Job: lock two upright motor plates of a toy robot to its main plate while the glue sets. The plates' tongues come down through the main plate, and this piece goes through both of them from the front, directly under the main plate. Someone pushes it in with a thumb.

Distances run rearward from the front plate's outer face. The front plate fills 0 to 3 mm, the rear one 9 to 12 mm. Each has an eye 7 mm wide and 3.2 mm high, whose upper edge is level with the main plate's underside. Another board blocks the way at 13.5 mm. In front there is room for 15 mm before a turning propeller, which is fitted after this piece. The tongues are 14 mm wide.

The glue takes over the shaking later. Make 1,000 a year.

One key through both eyes locks both plates at once, so I make a single long tongue with a head. It is laser-cut from 3 mm MDF, which slides into eyes 3.2 mm high.

The tongue is 6.8 mm wide, 0.2 mm less than the eyes, and 13 mm long. It passes the rear plate's outer face by 1 mm, so its chamfered corners of 0.5 mm lie outside and the full width bears in both plates. It still ends 0.5 mm short of the board behind.

The head is 12 mm wide and 4 mm long. It stops against the front plate with 2.6 mm on each side of the tongue and gives a thumb something to push on. It leaves 11 of the 15 mm in front free. The two outer corners are rounded to 1 mm.

The part in build123d (millimetres):

```python
"""Motor key. Y = 0 is the front plate's outer face, and the tongue runs rearward along -Y.

FRONT_CHEEK_Y and REAR_CHEEK_Y are the middles of the two motor plates, counted rearward from the robot's middle; only their distance matters here.
"""

from build123d import *

BOARD = 3  # set to each batch as measured
PLAY = 0.2  # in every slot and eye; glue fills it
EYE_W = 7
KEY_W = EYE_W - PLAY
KEY_HEAD_W, KEY_HEAD_L, KEY_LEAD = 12, 4, 0.5
POST_R = 1
FRONT_CHEEK_Y, REAR_CHEEK_Y = -19, -10
CHEEK_GAP = REAR_CHEEK_Y - FRONT_CHEEK_Y - BOARD
RISING = (Align.CENTER, Align.MIN)
FALLING = (Align.CENTER, Align.MAX)
length = CHEEK_GAP + 2 * BOARD + 2 * KEY_LEAD

with BuildPart() as part:
    with BuildSketch() as outline:
        Rectangle(KEY_W, length, align=FALLING)
        chamfer(outline.vertices().group_by(Axis.Y)[0], KEY_LEAD)
        Rectangle(KEY_HEAD_W, KEY_HEAD_L, align=RISING)
        fillet(outline.vertices().group_by(Axis.Y)[-1], POST_R)
    extrude(amount=BOARD)

result = part.part
```
